A robot's plastic forearm is driven by a metal flange at the elbow, with up to 14 N m in both directions. Screws straight into plastic would work loose, so a separate core goes into the forearm's cheek, which is moulded round it in glass-filled nylon.

The flange is 29 across. It has four M3 threads at 45° on a 24 circle, and two 3 mm pins on a 13 circle, opposite each other and midway between threads, that stand out 3. From the flange to the cheek's outer skin is 7; the outer 3 of that is a cap which hides the screws. The core must not turn in the plastic or be pulled out either way. Around the axis the cheek leaves a radius of 22. We make 2,000 a year, and left and right should be the same piece.

The torque has to pass from metal to plastic by shape, not by grip. So the hub is a four-lobed plate: 41 across the lobes and 26 across the hollows between them. Each lobe pushes with a flat flank, 7.3 long, that leans about 50° from the radius, so the push passes the axis at 9.9 and comes to 14 / (4 × 0.0099) = 354 N. The flank, 7.3 × 2.4 between the bevels, then bears about 20 MPa, which glass-filled nylon takes easily.

The plate is 4 thick, all that the cap leaves. Both faces have a 0.8 bevel; the nylon flows over it and locks the hub both ways, while the flange's side and the screws stay bare.

The lobes lie behind the M3 screws, so the countersinks have metal round them. The drive pins enter reamed holes of 3.02 and take the torque off the screws.

It is milled from 7075-T6 plate. The lobes and holes repeat every half turn, so one piece serves both arms.

CAD program (CadQuery, mm):

```python
"""Elbow hub. The elbow's axis is Y; the flange's face lies at y = 26, and the cap's underside at y = 30."""

import math
import cadquery as cq

CLEAR = {2: 2.4, 2.5: 2.9, 3: 3.4, 4: 4.5, 5: 5.5}
SUNK_HEAD = 2.24  # ISO 10642 head, in diameters
SLIP = 0.02
PIN_LEAD = 0.3
CORNER = 5.5
OUT_PCD, OUT_M, PIN_PCD, PIN = 24, 3, 13, 3
ELBOW_Y = 26
HUB_R, HUB_LOBE, HUB_LOBE_PCD, HUB_T, HUB_EDGE = 13, 5.5, 30, 4, 0.8  # the metal hub in the forearm's cheek


def ring_of(pcd, count=4, start=45):
    """Points on a pitch circle."""
    return [(pcd / 2 * math.cos(a), pcd / 2 * math.sin(a)) for a in (math.radians(start + 360 * k / count) for k in range(count))]


def hub_blank():
    """Four lobes take the torque into the plastic, which grips their bevelled edges."""
    (x0, y0), (x1, y1) = ring_of(HUB_LOBE_PCD)[0], (0, HUB_R + CORNER)
    a = math.atan2(y1 - y0, x1 - x0) - math.acos((HUB_LOBE + CORNER) / math.hypot(x1 - x0, y1 - y0))

    # The straight flank's ends, on the lobe and on the hollow
    lobe = (x0 + HUB_LOBE * math.cos(a), y0 + HUB_LOBE * math.sin(a))
    hollow = (x1 - CORNER * math.cos(a), y1 - CORNER * math.sin(a))
    lobe_pcd, lobe_angle = 2 * math.hypot(*lobe), math.degrees(math.atan2(lobe[1], lobe[0]))
    hollow_pcd, hollow_angle = 2 * math.hypot(*hollow), math.degrees(math.atan2(hollow[1], hollow[0]))

    outline = cq.Workplane("XZ", origin=(0, ELBOW_Y, 0)).moveTo(*lobe)
    for hollow_in, hollow_mid, hollow_out, lobe_in, lobe_tip, lobe_out in zip(
        ring_of(hollow_pcd, 4, hollow_angle),
        ring_of(2 * HUB_R, 4, 90),
        ring_of(hollow_pcd, 4, 180 - hollow_angle),
        ring_of(lobe_pcd, 4, 180 - lobe_angle),
        ring_of(HUB_LOBE_PCD + 2 * HUB_LOBE, 4, 135),
        ring_of(lobe_pcd, 4, 90 + lobe_angle),
    ):
        outline = (
            outline.lineTo(*hollow_in)
            .threePointArc(hollow_mid, hollow_out)
            .lineTo(*lobe_in)
            .threePointArc(lobe_tip, lobe_out)
        )
    return outline.close().extrude(-HUB_T).faces("<Y or >Y").edges().chamfer(HUB_EDGE)


hub = (
    hub_blank()
    # Countersunk screws, from the cap's side
    .copyWorkplane(cq.Workplane("ZX", origin=(0, ELBOW_Y + HUB_T, 0)))
    .pushPoints(ring_of(OUT_PCD))
    .cskHole(CLEAR[OUT_M], SUNK_HEAD * OUT_M, 90)
    # Reamed pin holes with a lead-in, from the flange's side
    .copyWorkplane(cq.Workplane("XZ", origin=(0, ELBOW_Y, 0)))
    .pushPoints(ring_of(PIN_PCD, 2, 90))
    .cskHole(PIN + SLIP, PIN + SLIP + 2 * PIN_LEAD, 90)
)

result = hub
```
